Between a cabinet's rear posts and the wall we need a spacer at each of four M8 anchors. That makes 16,000 a year, all alike and usable either way up.

Take the centre of the post's keyhole as datum. The keyhole is a 17 mm hole with a 10 mm slot, 34 mm long overall, running equally up and down. The anchor sits 12 mm above the centre with a 24 mm washer on the post's inside.

The cabinet's rear skirt stands 2.8 mm behind the post, and a 2.3 mm strip lies on the wall behind that; neither may be pinched. The post's corner is 24 mm outward, the rear panel's edge 17 mm inward, and the skirt's edge 33 mm above.

An upper anchor pulls with 510 N, and a lower spacer presses on the wall about as hard. The spacer is fixed to the post before painting.

The spacer must be thicker than 2.8 + 2.3 = 5.1 mm, and must not crush when the anchor is tightened. A 6.35 mm plate of S235 does both and leaves about 1.3 mm between skirt and strip.

It is 37 × 52 mm. The washer reaches 24 mm above the centre and the plate 26 mm, so the plate extends past the washer's rim all round. The plate is set 2.5 mm outward of the keyhole: it stays 1 mm clear of the rear panel and ends 3 mm from the post's corner, where a tack weld can reach it.

The keyhole repeats the post's, so the cabinet passes over fitted bolts, and its equal slots let one pad serve all four places.

With 16,000 a year I stamp it at three stations: round hole, slot, blank. The corners have a 2 mm radius, and tumbling takes off the burr before powder.

CAD program (CadQuery, mm):

```python
"""Wall pad."""

import cadquery as cq

CORNER = 2  # radius on loose plates
KEYHOLE_X = 274
KEYHOLE_D = 17
KEYHOLE_SLOT = (34, 10)
PAD, PAD_X = (37, 52, 6.35), 276.5  # backs a keyhole, so that the anchor clamps solid steel to the wall


def keyhole(depth):
    slot = cq.Workplane("XY").slot2D(*KEYHOLE_SLOT, angle=90).extrude(depth)
    return cq.Workplane("XY").circle(KEYHOLE_D / 2).extrude(depth).union(slot)


pad = (
    cq.Workplane("XY")
    .box(*PAD, centered=(True, True, False))
    .edges("|Z")
    .fillet(CORNER)
    .translate((PAD_X - KEYHOLE_X, 0, 0))
    .cut(keyhole(PAD[2]))
)

result = pad
```
